A vehicle's charging inlet has two hinged covers. One pin carries each cover, and a third, identical pin is the bar behind which a plastic hook snaps.

1. Each pin passes through two plastic lugs, 19.6 mm apart and 29 mm over their outer faces, with 2.7 mm bores.
2. Between the lugs turns a cover's knuckle, 19.2 mm wide with a 2.7 mm bore, through about 100°. On the third pin a 9 mm wide hook bears at the middle instead.
3. Worst load: 30 N presses an open cover's tab, 71.5 mm from its hinge, against a stop with a 4.3 mm lever. This puts about 500 N on the hinge pin, spread over the knuckle.
4. It goes in along its axis, must not work its way out, and comes out with hand tools.
5. Rain, road salt, -30 to +50 °C.
6. 60,000 a year.

One plain pin serves all three places. It is 2.5 mm across, which leaves 0.2 mm of play in the 2.7 mm bores.

- **Strength:** with 500 N spread over the 19.6 mm span, the stress is 500 × 19.6 / 8 / 1.53 mm³ = 800 MPa. Annealed stainless steel would bend; age-hardened 17-4PH bears it. It also resists rain and salt.
- **Retention:** a groove near each end, 2 mm across and 0.5 mm wide, takes a size 2 E-clip. The grooves' inner edges are 29.4 mm apart, so the clips sit just outside the 29 mm lugs.
- **Symmetry:** both ends are alike, so the pin can go in either way round.
- **Ends:** the 33 mm length leaves 1.3 mm beyond each groove to back the clip. Small chamfers help the pin into the bores.
- **Process:** at 60,000 a year it is cut from wire and pointed in a header, and the grooves are rolled. It is then aged and passivated.

The model, in FreeCAD:

```python
"""Hinge pin."""

import FreeCAD as App
import Part
from FreeCAD import Vector

HINGE_D = 2.5
HINGE_L = 33
CLIP_GROOVE = 2
CLIP_GROOVE_W = 0.5
CLIP_AT = 14.7


def turned(*points):
    """A solid of revolution about z from (radius, z) points."""
    corners = [Vector(x, 0, z) for x, z in points]
    profile = Part.Face(Part.makePolygon(corners + corners[:1]))
    return profile.revolve(Vector(0, 0, 0), Vector(0, 0, 1), 360)


def hinge_pin_profile():
    r, end, groove = HINGE_D / 2, HINGE_L / 2, CLIP_AT + CLIP_GROOVE_W
    half = [(r, CLIP_AT), (CLIP_GROOVE / 2, CLIP_AT), (CLIP_GROOVE / 2, groove), (r, groove), (r, end - 0.2), (r - 0.2, end), (0, end)]
    return [(x, -z) for x, z in half[::-1]] + half


result = turned(*hinge_pin_profile())
Part.show(result)
```
